Two of these, face to face, form the housing of a KF25 butterfly vacuum valve. Datum: pipe axis and joint face.
- Outer end: KF25 flange, 40 mm, recess 26.2 × 2.5 mm, 15° back; face 34 mm from the joint. The clamp needs 12 mm behind that face.
- Rubber seat, shared by both halves: 36 mm outside, 9.6 mm free depth per half, to be pressed to 9 mm. Its lip is 3 mm wide at 15.4 mm radius, ends 11 mm from the joint when free, and seals when squeezed 20% across.
- Stem bushes, lying half in each body: 13.9 mm diameter, tapering 1:3 on radius from 31 mm off the axis. They must be trapped, and so must a plug below, 12.2 mm across at 33.5 mm, which carries the taper on to 36.5 mm.
- Handle sleeve: sits on a flat 34.5 mm above the axis; its 20.2 mm slot straddles both halves.
- 10 bar inside; clean vacuum surfaces.
- 3,000 a year.

The two housings can be one part if each is the same to the left and right of the stem. I turn it from 304 bar; 3,000 a year doesn't pay for forging dies. Pocket and bore are cut in one chucking so that they run true.

The pocket is 36 mm by 9 mm. A groove 2.4 mm wide squeezes the 3 mm lip by 20%, and at 2.8 mm deep it is about 81% full, so the rubber has somewhere to go. The 45 mm boss rises to 14 mm, leaving 2.2 mm of metal behind the groove.

The plate is 10 mm thick, so two fill the sleeve's slot with 0.2 mm of play and 3 mm remains behind the 14 mm channel. The channel narrows at both ends and traps the bushes. Four 6.1 mm holes on a 62 mm circle take M6 bolts, clear of the flange for a straight key, and line up the halves. The neck is 28 mm outside and 24 mm inside: 6 MPa hoop stress at 10 bar. Electropolishing finishes it.

The model, in build123d:

```python
"""Body half. Bore along z from the joint face, stem along y."""

from math import radians, tan
from build123d import *

EDGE, FINE_EDGE = 0.5, 0.3  # chamfers
KF_D, KF_RIM, KF_TAPER, KF_RECESS_D, KF_RECESS = 40, 3, 15, 26.2, 2.5
NECK_D, BORE = 28, 24
BODY_D, PLATE, BOSS_D, BOSS_TOP, HALF_LENGTH = 74, 10, 45, 14, 34
NECK_TOP = HALF_LENGTH - KF_RIM - (KF_D - NECK_D) / 2 * tan(radians(KF_TAPER))
NECK_FILLET = 2
BOLTS, BOLT_CIRCLE, BOLT_START, BOLT_HOLE = 4, 62, 45, 6.1  # close holes: the bolts line up the halves within the bushes' play
SEATING = 34.5  # from the bore's axis to the flat under the sleeve
POCKET_D, POCKET, LAND_ROUND = 36, 9, 0.5  # seat pocket, rounded into the bore
KEY_R, KEY_W, KEY_DEPTH, KEY_LEAD = 15.4, 2.4, 2.8, 0.4  # groove for the seat's lip, which fills 81% of it
CHANNEL_D, TAPER_Z, TAPER = 14, 31, 1 / 3  # the stem channel narrows at both ends and traps bushes and plug


def corners(sketch, *points):
    """The sketch's vertices at these points."""
    return [sketch.vertices().sort_by_distance((*point, 0))[0] for point in points]


rim, boss, neck, flange, recess, pocket = (d / 2 for d in (BODY_D, BOSS_D, NECK_D, KF_D, KF_RECESS_D, POCKET_D))
key_in, key_out = KEY_R - KEY_W / 2, KEY_R + KEY_W / 2
with BuildPart() as body:
    with BuildSketch(Plane.XZ) as section:
        Polygon((pocket, 0), (rim, 0), (rim, PLATE), (boss, PLATE), (boss, BOSS_TOP), (neck, BOSS_TOP),
                (neck, NECK_TOP), (flange, HALF_LENGTH - KF_RIM), (flange, HALF_LENGTH), (recess, HALF_LENGTH),
                (recess, HALF_LENGTH - KF_RECESS), (BORE / 2, HALF_LENGTH - KF_RECESS), (BORE / 2, POCKET),
                (key_in, POCKET), (key_in, POCKET + KEY_DEPTH), (key_out, POCKET + KEY_DEPTH), (key_out, POCKET),
                (pocket, POCKET), align=None)
        fillet(corners(section, (BORE / 2, POCKET)), LAND_ROUND)
        chamfer(corners(section, (key_in, POCKET), (key_out, POCKET)), KEY_LEAD)
        fillet(corners(section, (neck, BOSS_TOP)), NECK_FILLET)
        chamfer(corners(section, (pocket, 0), (rim, PLATE), (boss, BOSS_TOP)), EDGE)
        chamfer(corners(section, (rim, 0), (flange, HALF_LENGTH), (recess, HALF_LENGTH)), FINE_EDGE)
    revolve(axis=Axis.Z)
    with BuildSketch():
        mouth = CHANNEL_D / 2 - (rim - TAPER_Z) * TAPER
        Polygon((0, -rim), (mouth, -rim), (CHANNEL_D / 2, -TAPER_Z), (CHANNEL_D / 2, TAPER_Z), (mouth, rim), (0, rim), align=None)
    revolve(axis=Axis.Y, mode=Mode.SUBTRACT)
    with PolarLocations(BOLT_CIRCLE / 2, BOLTS, BOLT_START):
        Hole(BOLT_HOLE / 2)
    split(bisect_by=Plane.XZ.offset(-SEATING))

result = body.part
```
